A worm gearbox drives the chain of a pallet lift, and it needs a seat between the robot's two lengthwise rails. The datum is the gearbox's upright output shaft.

The rails' inner faces are at x −117 and x +53 mm, and the shelf will be welded to both. The gearbox stands on top. Its foot is 142 x 104 mm, centred at (−21, 0), with M6 screws at x −82 and +40, y ±42. A 72 mm spigot and the shaft pass down through the shelf to a sprocket, whose chain runs 32 mm below the shelf's top, which is 26 mm below its underside.

The output torque is 35 N m, 70 at peak, when the chain pulls sideways with 2.7 kN. The gearbox and its motor weigh about 6 kg. Yearly need: 40.

The rails are close together, so a flat plate welded along both edges is stiff enough without ribs. I cut it 170 wide, to meet both rails, and 108 long, which leaves 2 mm beyond the gearbox foot at each end.

The material is 6.35 mm S355, laser-cut. An M6 thread gets six turns in it, so the gearbox is screwed down from above and no nuts are needed near the chain.

The chain's pull acts in the plane of the plate, where it is strongest: 2.7 kN spread over two 108 mm welds is small. It is bent mainly by the short lever down to the chain.

The gearbox foot ends only 3 mm from the rail at x +53, so a 4 mm fillet on top of the shelf there would lift it. So I have that edge welded from below only. The robot's floor plate will lie 40 mm under the shelf, too close for a torch, so I ask the frame's designer to have the shelf welded to the rails before they are set on the floor.

The bore is 72.6 mm, loose on the spigot, so the four screws locate the gearbox. They are drilled and tapped after welding, when the plate no longer moves.

The model, in CadQuery:

```python
"""Drive shelf. The origin is midway between the rails, at the shelf's underside; the gearbox's shaft stands at DRIVE_AT."""

import cadquery as cq

PLATE = 6.35
LOOSE = 0.6
RAIL_X = 85
SHELF_BORE = 72
DRIVE_AT = (32, -60)
WORM_SCREWS = [(x, y) for x in (-82, 40) for y in (-42, 42)]


def make_drive_shelf():
    # the edge at +RAIL_X is welded from below only, clear of the gearbox's foot
    return (
        cq.Workplane("XY", origin=(*DRIVE_AT, 0))
        .center(-DRIVE_AT[0], 0)
        .rect(2 * RAIL_X, 2 * 54)
        .extrude(PLATE)
        .center(DRIVE_AT[0], 0)
        .circle((SHELF_BORE + LOOSE) / 2)
        .cutThruAll()
        .pushPoints(WORM_SCREWS)
        .circle(6 / 2)
        .cutThruAll()
    )


result = make_drive_shelf()
```
